A spring-loaded ball keeps the free jaw of a bar clamp from sliding down its bar. This part holds the ball in the jaw when the jaw is off the bar. Heights are above the bar's edge.

- Jaw: an iron lug with an 8.0 mm bore that opens downward at 2 mm and ends at 9.5 mm; a 6.2 mm spring bore continues above it.
- Ball: 6 mm, resting on the bar. It must move freely, up by 0.9 mm, and drop about 0.3 mm when the bar is gone, but no further.
- Spring: pushes the ball down with about 30 N.
- The part goes in last, from below, after spring and ball, and must stay put for good.
- It may not touch the bar, whose edge can rise 0.8 mm toward it as the jaw rocks.
- 10,000 a year.

The ball needs a mouth narrower than itself at the open end of the bore, which a drill from below can't leave. A pressed-in sleeve brings that lip with it.

It is cold headed in C10C steel as a cup whose floor is pierced, then zinc plated. The outside is 8.07 mm, tight in the 8.0 mm bore by more than plating and heading scatter. The spring's 30 N is then carried by friction alone.

Inside it is made 6.2 mm, in line with the spring's bore. The tight fit squeezes the thin wall inward and takes about 0.06 mm off that, so the ball has about 0.07 mm a side and still moves freely. The lip closes to 5.6 mm. The ball settles on its edge with its centre 1.4 mm above the mouth. With the mouth set 1.3 mm above the bar, that gives the 0.3 mm drop.

The sleeve is 7 mm long, which leaves 1.2 mm above it, so the press sets it to height and not against the bore's end. Its outer edges are rounded by 0.3 mm to start it.

CAD program (OpenSCAD, mm):

```openscad
// Lock sleeve. z from its mouth, whose lip keeps the ball captive: off the rail, the ball comes out 0.3 further.

$fn = 96;

LOCK_BORE = 6.2;
LOCK_LIP = 0.3;
SLEEVE_D = 8;
SLEEVE_L = 7;
SLEEVE_GRIP = 0.07;

inner = LOCK_BORE / 2;
outer = (SLEEVE_D + SLEEVE_GRIP) / 2;

function arc(centre, r, from, to) =
    [for (i = [0 : $fn / 4]) let (a = from + (to - from) * i / ($fn / 4)) centre + r * [cos(a), sin(a)]];

module sleeve() {
    rotate_extrude()
        polygon(concat(
            [[inner - LOCK_LIP, 0]],
            arc([outer - LOCK_LIP, LOCK_LIP], LOCK_LIP, -90, 0),
            arc([outer - LOCK_LIP, SLEEVE_L - LOCK_LIP], LOCK_LIP, 0, 90),
            [[inner, SLEEVE_L], [inner, 3 * LOCK_LIP], [inner - LOCK_LIP, LOCK_LIP]]
        ));
}

sleeve();
```
